This is one blade of a two-blade drone propeller that turns anticlockwise seen from above. Per blade it must give 30 N at 2,570 rpm for minutes on end, and 59 N at 3,600 rpm for moments.

Measure from the rotor's axis. The blade sits on a bush, 12 mm outside, at 31 mm radius, and must be able to swing on it into line. Two hub plates are 11 mm apart there, with a 1 mm washer against each. A 30 mm spacer stands on the axis between the plates. The next rotor's axis is 842 mm away and carries an equal propeller. Between 61 and 129 mm radius, a motor controller comes within 41 mm of the blade's mid-plane.

Expect summer heat and rain; the blade must not soften or change its pitch. We need 800 a year, closely alike in weight.

800 equal blades a year justify a mould. PPS with 40% glass keeps its stiffness when warm and wet, which nylon does not.

The tip is at 31 + 362 = 393 mm, so neighbouring propellers pass 56 mm apart. Pitch falls from 17.5 degrees near the root to 6.5 at the tip, because the outer part moves faster. The chord peaks at 61 mm and tapers to 10 mm, and the outer part thins to 1.3 mm, which keeps the pull down.

That pull is about 1.8 kN at full speed. The root is 30 mm wide and 6 mm thick, with a 19 mm boss that fills the 9 mm between the washers. Across the 12.2 mm hole this leaves 127 mm², or 14 MPa on average, and an estimated 68 MPa at its edge with what the pull leaves of the lift's bending. The root's 15 mm radius clears the spacer by 1 mm as the blade swings.

Flutter is estimated to begin at 4,700 rpm, and needs a spin test.

The model, in CadQuery:

```python
"""Blade anticlockwise. The origin is on the bush's axis, 31 mm from the rotor's axis, at the blade's mid-plane; x runs to the tip, z up."""

import math
import cadquery as cq

BLADE_ROOT_D = 30
BLADE_ROOT_T = 6
BLADE_EYE_D, BLADE_EYE_T = 19, 9  # a boss on both faces strengthens the eye
BUSH_D = 12
BUSH_PLAY = 0.2
BLADE_ROWS = [  # from the bush's axis, leading edge across and high, chord in plan, pitch angle, thickness, land at the edges, camber
    (15, 15, 0, 30, 0, 6, 6, 0), (26, 15.5, 0.3, 32, 3, 5.8, 4.2, 0), (39, 16.5, 1.2, 38, 10, 5.5, 2, 0.3), (53, 18.5, 2.4, 48, 16, 5.1, 0.8, 0.9),
    (69, 21, 3, 57, 17.5, 4.6, 0.8, 1.5), (91, 22.5, 3, 61, 16.5, 4.2, 0.8, 2), (119, 22.5, 3, 60, 14.5, 3.9, 0.8, 2.2), (153, 21.5, 2.8, 56, 12.5, 3.7, 0.8, 2.2),
    (191, 19.5, 2.5, 51, 10.5, 3.5, 0.8, 2.1), (231, 17, 2.2, 45, 9, 3.2, 0.8, 2), (269, 14.5, 2, 39, 8, 2.8, 0.8, 1.8), (301, 12, 1.9, 33, 7.2, 2.5, 0.8, 1.5),
    (327, 9.5, 1.8, 27, 6.8, 2.1, 0.8, 1.2), (345, 7, 1.7, 22, 6.5, 1.8, 0.8, 0.9), (356, 4.5, 1.6, 17, 6.5, 1.5, 0.8, 0.6), (362, 1, 1.3, 10, 6.5, 1.3, 0.8, 0.2)]
AIRFOIL = [(0, 0), (0.04, 0.45), (0.12, 0.78), (0.3, 1), (0.5, 0.9), (0.75, 0.55), (1, 0)]  # share of the chord, share of the thickness


def blade_lines(row):
    """The back and the face of one blade section, as points from the leading to the trailing edge."""
    x, y, z, chord, pitch, thick, land, camber = row
    drop = chord * math.tan(math.radians(pitch))
    return [[cq.Vector(x, y - along * chord, z - along * drop + 4 * camber * along * (1 - along) + side * land / 2 + share * full * (thick - land)) for along, full in AIRFOIL]
            for side, share in ((1, 0.85), (-1, -0.15))]


def airfoil(points):
    return cq.Edge.makeSpline(points, parameters=[along for along, _ in AIRFOIL])


sections = []
for row in BLADE_ROWS:
    back, face = blade_lines(row)
    sections.append(cq.Wire.assembleEdges([airfoil(back), cq.Edge.makeLine(back[-1], face[-1]), airfoil(face), cq.Edge.makeLine(face[0], back[0])]))

root = (
    cq.Workplane("XY")
    .moveTo(0, -BLADE_ROOT_D / 2)
    .lineTo(BLADE_ROWS[0][0], -BLADE_ROOT_D / 2)
    .lineTo(BLADE_ROWS[0][0], BLADE_ROOT_D / 2)
    .lineTo(0, BLADE_ROOT_D / 2)
    .threePointArc((-BLADE_ROOT_D / 2, 0), (0, -BLADE_ROOT_D / 2))
    .close()
    .extrude(BLADE_ROOT_T / 2, both=True)
)
blade = (
    cq.Workplane(obj=cq.Solid.makeLoft(sections))
    .union(root)
    .union(cq.Workplane("XY").cylinder(BLADE_EYE_T, BLADE_EYE_D / 2))
    .cut(cq.Workplane("XY").cylinder(BLADE_EYE_T, (BUSH_D + BUSH_PLAY) / 2))
)

result = blade
```
